- Closes the right side of a benchtop laboratory instrument, behind a curved seam. Joined to the roof and left side, it slides off backwards while the instrument stands on its feet.
- Datum: x forward from the rear face, y right from the middle, z up from the bench.
- Frame wall: bare aluminium, flat outer face at y 253.5, lower edge at z 27, M4 threads at x 60 and 300, z 55.
- Cover screws: M4, each with a toothed washer, 8 mm across, under its head.
- Rear foot: centre x 30, y 235; 18 mm across from z 23 to 25.5, 30 mm across below.
- Roof sheet: outer face rises forward at 19° from x 0, z 451.5; its right end is at y 253.5.
- Front cover: its rear edge is an arc of radius 667.4 about x -320, z 168. Leave a gap of 0.4 mm.
- No drive forces. Any metal must be earthed to the frame. Wiped with 70% ethanol.
- 300 a year.

This panel has to close a side, slide and carry earth current, so it is 1.5 mm steel DC01, laser-cut, bent once, welded to the roof and powder-coated.

The sheet lies on the wall's face, from y 253.5 to 255. Its top edge follows the 19° roof and covers the end of the roof sheet, where the weld goes. Its front edge has a radius of 667 mm, which leaves the 0.4 mm gap.

Along the bottom a hem turns in by 10 mm, under the wall. It stiffens the long lower edge and keeps the cover from being lifted. It ends at y 245, and the foot's neck at 235 + 9 = 244, so they pass with 1 mm to spare; a 12 mm hem would strike the neck. The hem's underside, at z 24, is also 1 mm above the foot's wide part.

Two 5 mm holes give the M4 screws 0.5 mm of play all round, for the errors of a welded cover. The toothed washers under their heads reach 1.5 mm past the holes' edges, bite through the powder coat and earth the cover to the wall through the screws. Long cut edges are broken by 0.25 mm for the hands that lift it.

CAD program (FreeCAD, mm):

```python
"""Right cover."""

import FreeCAD as App
import Part
from FreeCAD import Vector
from math import cos, radians, sin, sqrt

Y = Vector(0, 1, 0)
CLEAR = {3: 3.4, 4: 4.5, 5: 5.5, 6: 6.6}
EDGE_BREAK = 0.25  # on the cut edges that a hand meets
SHEET, BEND = 1.5, 3  # BEND is the outer radius
HALF, FLOOR, REAR_TOP, ROOF = 255, 24, 451.5, 19
SEAM_C, SEAM_R = Vector(-320, 0, 168), 667
HEM = 10


def way(angle):
    """The direction at an angle in the side view."""
    return Vector(cos(radians(angle)), 0, sin(radians(angle)))


EAVE = Vector(0, 0, REAR_TOP)
UNDER_EAVE = EAVE + way(ROOF - 90) * BEND
TO_SEAM_C = SEAM_C - UNDER_EAVE
SEAM_ALONG = TO_SEAM_C.dot(way(ROOF)) + sqrt(SEAM_R**2 - TO_SEAM_C.dot(way(ROOF + 90)) ** 2)
SEAM_FOOT = SEAM_C.x + sqrt(SEAM_R**2 - (FLOOR + BEND - SEAM_C.z) ** 2)
SIDE_BOLTS = [Vector(x, HALF - SHEET, 55) for x in (60, 300)]


def side_sheet():
    """The flat side behind the seam, above the bend."""
    rear_foot = Vector(0, 0, FLOOR + BEND)
    seam_foot = Vector(SEAM_FOOT, 0, FLOOR + BEND)
    seam_head = UNDER_EAVE + way(ROOF) * SEAM_ALONG
    roof_end = EAVE + way(ROOF) * SEAM_ALONG
    wire = Part.Wire([
        Part.LineSegment(rear_foot, seam_foot).toShape(),
        Part.Arc(seam_foot, SEAM_C + Vector(SEAM_R, 0, 0), seam_head).toShape(),
        Part.LineSegment(seam_head, roof_end).toShape(),
        Part.LineSegment(roof_end, EAVE).toShape(),
        Part.LineSegment(EAVE, rear_foot).toShape(),
    ])
    face = Part.Face(wire).translated(Y * HALF)
    return face.extrude(Y * -SHEET)


def hem(x0, x1):
    """The flange that turns in under the frame wall, outside the foot's neck."""
    centre = Vector(x0, HALF - BEND, FLOOR + BEND)
    inner_r = BEND - SHEET
    slant = Vector(0, cos(radians(45)), -sin(radians(45)))

    outer_edge = Vector(x0, HALF - HEM, FLOOR)
    outer_start = centre + Vector(0, 0, -BEND)
    outer_end = centre + Vector(0, BEND, 0)
    inner_end = centre + Vector(0, inner_r, 0)
    inner_start = centre + Vector(0, 0, -inner_r)
    inner_edge = Vector(x0, HALF - HEM, FLOOR + SHEET)
    wire = Part.Wire([
        Part.LineSegment(outer_edge, outer_start).toShape(),
        Part.Arc(outer_start, centre + slant * BEND, outer_end).toShape(),
        Part.LineSegment(outer_end, inner_end).toShape(),
        Part.Arc(inner_end, centre + slant * inner_r, inner_start).toShape(),
        Part.LineSegment(inner_start, inner_edge).toShape(),
        Part.LineSegment(inner_edge, outer_edge).toShape(),
    ])
    return Part.Face(wire).extrude(Vector(x1 - x0, 0, 0))


cover = side_sheet().fuse(hem(2 * BEND, SEAM_FOOT)).removeSplitter()
for p in SIDE_BOLTS:
    cover = cover.cut(Part.makeCylinder((CLEAR[4] + 0.5) / 2, SHEET, p, Y))

# the long cut edges of both skins, without the lines where the bend starts and ends
rims = [
    e
    for e in cover.Edges
    if e.Length > 35 and (e.CenterOfMass.z > FLOOR + BEND + 1 or e.CenterOfMass.y < HALF - HEM + 1)
]
result = cover.makeChamfer(EDGE_BREAK, rims)
Part.show(result)
```
